At the tip of a robot arm, a reducer 60 mm across and 20 long has to be clamped to the wrist and kept greasetight. Measure from the wrist's front face. Six M3 screws pass through the reducer into the wrist on a 54 mm circle, three at the top and three at the bottom, 22.5° apart. A tool flange of 40 mm turns in front and ends at 35; its last 6 mm must stand free for the customer's tool. A shaft seal of 40 by 47 by 4 mm runs on it. The wrist's own front is 66 mm across. The joints behind can tilt the clamped reducer with 37 N m up and down, and with 53 N m sideways. Production is 800 a year.

This is a cap with round steps, turned from 6061 bar in two set-ups, then drilled and painted.

It follows the wrist's 66 mm outside and leaves a 3 mm wall round the reducer. Inside, a shoulder at 20 mm presses on the reducer's front. The skirt stops 0.2 mm short of the wrist, so the screws clamp the reducer and not the skirt.

The seal sits in a 47 mm bore that ends at 25, and a lip of 41 mm bore covers it. The front ends at 29, which leaves the flange's 6 mm free.

Dry, the shoulder would let grease that passes the output bearing creep along the reducer's front to the screw holes and the skirt's 0.2 mm gap. Between the bore's chamfer and the screw holes only 1.4 mm of shoulder is left, too little for an O-ring's groove. So the cap's whole inside is masked when it is painted, which also keeps the bores for reducer and seal to size. At assembly the shoulder and the reducer's front are wiped free of grease, and the shoulder gets an unbroken film of anaerobic flange sealant, round the screw holes too. The film is kept thin, so that none is squeezed into the bearing.

The screw heads lie 3 mm deep in 6 mm counterbores, over 6 mm of metal. The two groups of screws are 51 mm apart on average, so 37 N m pulls with 0.7 kN on three screws, about 240 N each. Sideways, 53 N m tips the reducer about its rim, 30 mm from the middle. The screws lie in pairs 20, 30 and 40 mm from that rim and pull in proportion, so the farthest two take the most, about 370 N each.

The part in CadQuery (millimetres):

```python
"""Wrist nose."""

import math
import cadquery as cq

EDGE = 0.4  # chamfers on turned pieces
CLEARANCE = {3: 3.4}
CUP_OD = 60
CUP_LENGTH = 20
CUP_PCD = 54
NOSE_D = 66
NOSE_END = 29
SEAL = (40, 47, 4)
FLANGE_D = 40


def polar(radius, degrees):
    return (radius * math.cos(math.radians(degrees)), radius * math.sin(math.radians(degrees)))


def ring(pcd, count, start):
    """A bolt circle."""
    return [polar(pcd / 2, start + 360 * k / count) for k in range(count)]


NOSE_SCREWS = [p for start in (67.5, 90, 112.5) for p in ring(CUP_PCD, 2, start)]
SEAL_SEAT = 25
NOSE_SCREW_SEAT = 26
NOSE_START = 0.2

outer = NOSE_D / 2
cup = CUP_OD / 2
seal = SEAL[1] / 2
bore = (FLANGE_D + 1) / 2

# The shoulder at CUP_LENGTH stays free of paint: flange sealant seals it against the reducer
half_section = [
    (outer - EDGE, NOSE_START),
    (outer, NOSE_START + EDGE),
    (outer, NOSE_END - EDGE),
    (outer - EDGE, NOSE_END),
    (bore + EDGE, NOSE_END),
    (bore, NOSE_END - EDGE),
    (bore, SEAL_SEAT + EDGE),
    (bore + EDGE, SEAL_SEAT),
    (seal, SEAL_SEAT),
    (seal, CUP_LENGTH + EDGE),
    (seal + EDGE, CUP_LENGTH),
    (cup, CUP_LENGTH),
    (cup, NOSE_START + EDGE),
    (cup + EDGE, NOSE_START),
]

result = (
    cq.Workplane("XZ")
    .polyline(half_section)
    .close()
    .revolve(360, (0, 0, 0), (0, 1, 0))
    # nose screws, in counterbores
    .faces(">Z")
    .workplane(origin=(0, 0, NOSE_END))
    .pushPoints(NOSE_SCREWS)
    .cboreHole(CLEARANCE[3], 6, NOSE_END - NOSE_SCREW_SEAT)
)
```
